A geared stepper and a belt idler need a firm mount in the front of a printed robot arm. Take the motor's axis as the origin, x along the arm. The gearhead has a 25 mm pilot and four M4 threads on a 35 mm circle, at 0°, 90°, 180° and 270°. The idler's M6 bolt stands at x = 27 and must slide between y = −13 and −5 to tension the belt. The arm has a recess 4.76 mm deep and 60 mm wide from x = −38.2 to 57.2; a tongue 20.6 mm wide enters it from the far end as far as x = 36.2. Six M3 screws come from behind at (−27.5, ±22), (28, ±22) and (48, ±20). The belt pulls with about 130 N at the drive's rated torque, some 12 mm in front of the recess's mouth. Ten arms a year are built for indoor use.

Belt pull tries to tip the motor and the idler, and a printed face would creep under that steady load. One aluminium plate holds both, and its six screws spread the pull over the arm. I mill it from 4.76 mm 6061-T6, flush with the arm.

The outline is 95 × 60 mm, with 0.2 mm of play at both ends. A notch 21 mm wide and 21 mm deep leaves room for the arm's tongue; its inner corners have a 3 mm radius, which a small cutter can follow.

The pilot's seat is 25.1 mm, which keeps the gearhead within 0.05 mm of its place. Three of its screw holes are countersunk and the fourth is plain. Sunk heads centre themselves too, so I make these holes in one setting with the seat. The six M3 holes are tapped right through: 4.76 mm gives nine turns of thread, and no nuts are needed at the front. The idler's slot is 6.6 mm wide with 8 mm of travel. Every hole is made in the vise before the outline is cut.

The model, in CadQuery:

```python
"""Arm plate. Here x starts at the arm's shoulder axis, so the motor's axis is at x = 81; the front face is at z = 23."""

import cadquery as cq

THIN_PLATE = 4.76
M3, M4, M5, M6 = 3, 4, 5, 6
CLEAR = {M3: 3.4, M4: 4.5, M5: 5.5, M6: 6.6}
SUNK_HEAD = {M3: (6.72, 2), M4: (8.96, 2.5)}  # ISO 10642: head, key
UPPER_W = 60
UPPER_T = 46
UPPER_FRONT = UPPER_T / 2
INLAY_SPAN, INLAY_CORNER, TONGUE_X, TONGUE_W = (43, 138), 4, 117, 21
INLAY_Z = UPPER_FRONT - THIN_PLATE
ELBOW_MOTOR_X = 81
GEARHEAD_R = 17.5
GEARHEAD_PILOT = 25
GEARHEAD_SEAT = GEARHEAD_PILOT + 0.1
IDLER = (108, -10)
IDLER_SLOT = (IDLER[0], IDLER[1] + 1)
IDLER_SLIDE = 8
INLAY_SCREWS = [(x, s * y) for x, y in ((53.5, 22), (109, 22), (129, 20)) for s in (1, -1)]

ELBOW_MOTOR_AT = (ELBOW_MOTOR_X, 0)
GEARHEAD_SCREWS = [
    (ELBOW_MOTOR_X + GEARHEAD_R, 0),
    (ELBOW_MOTOR_X, GEARHEAD_R),
    (ELBOW_MOTOR_X - GEARHEAD_R, 0),
    (ELBOW_MOTOR_X, -GEARHEAD_R),
]

# The aluminium plate's outline
(x0, x1), notch = INLAY_SPAN, TONGUE_W / 2
tongue = (
    cq.Workplane("XY", origin=(TONGUE_X, 0, INLAY_Z))
    .box(x1 - TONGUE_X, TONGUE_W, THIN_PLATE, centered=(False, True, False))
    .edges("|Z and <X").fillet(3)
)
mouth = cq.selectors.BoxSelector((x1 - 1, -notch - 1, INLAY_Z), (x1 + 1, notch + 1, UPPER_FRONT))
plate = (
    cq.Workplane("XY", origin=(x0, 0, INLAY_Z))
    .box(x1 - x0, UPPER_W, THIN_PLATE, centered=(False, True, False))
    .edges("|Z").fillet(INLAY_CORNER)
    .cut(tongue)
    .edges(mouth).fillet(1)
)

result = (
    plate.faces(">Z").workplane(origin=(0, 0, 0))
    .pushPoints([ELBOW_MOTOR_AT]).hole(GEARHEAD_SEAT)
    .pushPoints(GEARHEAD_SCREWS[:1]).hole(CLEAR[M4])
    .pushPoints(GEARHEAD_SCREWS[1:]).cskHole(CLEAR[M4], SUNK_HEAD[M4][0], 90)
    .pushPoints(INLAY_SCREWS).hole(M3)
    .pushPoints([IDLER_SLOT]).slot2D(IDLER_SLIDE + CLEAR[M6], CLEAR[M6], 90).cutThruAll()
)
```
